Each side of a printer's frame, 450 mm deep and 235 mm high, needs a cover that hides the frame's screw holes and keeps fingers away from the moving bridge. From the frame's lower front corner, M3 threads wait at (17.5, 117) and (432.5, 117) in the posts, and at 120 and 300 mm back in the rails, at heights of 17.5 and 217.5. The printer slides into a glass hood, and along the bottom edge the hood's channel leaves only 2.5 mm beside the frame. It is wiped with alcohol, and the whole printer has to be light enough for one person to lift. Quantity: 240 a year, the same piece for left and right.

With 2.5 mm beside the frame, a folded edge or a thick panel is out. A flat 1.5 mm sheet leaves 1 mm to slide past the channel. In aluminium 5052 it weighs 446 x 235 x 1.5 mm x 2.7 g/cm³ = 0.42 kg; steel would be 1.2 kg, and there are two.

It is laser-cut and powder-coated. The sheet stops 2 mm short of the frame at front and rear, where the profile's corners are round, and its own corners have a 2 mm radius.

Six 3.4 mm holes take the M3 screws. The sheet is flat and the holes go straight through, so the same piece serves left and right, with its other face outward.

The part in FreeCAD (millimetres):

```python
"""Side panel. x runs to the rear from the frame's front; y runs up from under the printer's feet, 8 mm below the frame's lower edge."""

import FreeCAD as App
import Part
from FreeCAD import Vector

CLEAR = {2: 2.4, 3: 3.4, 4: 4.5, 5: 5.5, 6: 6.6}
FRAME_D = 450
PROFILE = 35
PROFILE_R = 2
SHEET = 1.5
FOOT_H = 6.5
FRAME_Z = FOOT_H + SHEET
FRAME_TOP = 243
FRONT_Y = PROFILE / 2
REAR_Y = FRAME_D - PROFILE / 2
LOW_Z = FRAME_Z + PROFILE / 2
TOP_Z = FRAME_TOP - PROFILE / 2
SIDE_SCREW_Y = (120, 300)
POST_SCREW_Z = 125

SIDE_SCREWS = [(y, POST_SCREW_Z) for y in (FRONT_Y, REAR_Y)] + [(y, z) for z in (LOW_Z, TOP_Z) for y in SIDE_SCREW_Y]

part = Part.makeBox(FRAME_D - 2 * PROFILE_R, FRAME_TOP - FRAME_Z, SHEET, Vector(PROFILE_R, FRAME_Z, 0))
part = part.makeFillet(PROFILE_R, [e for e in part.Edges if e.BoundBox.ZLength > SHEET / 2])
part = part.cut([Part.makeCylinder(CLEAR[3] / 2, SHEET + 2, Vector(x, y, -1)) for x, y in SIDE_SCREWS])

result = part
Part.show(result)
```
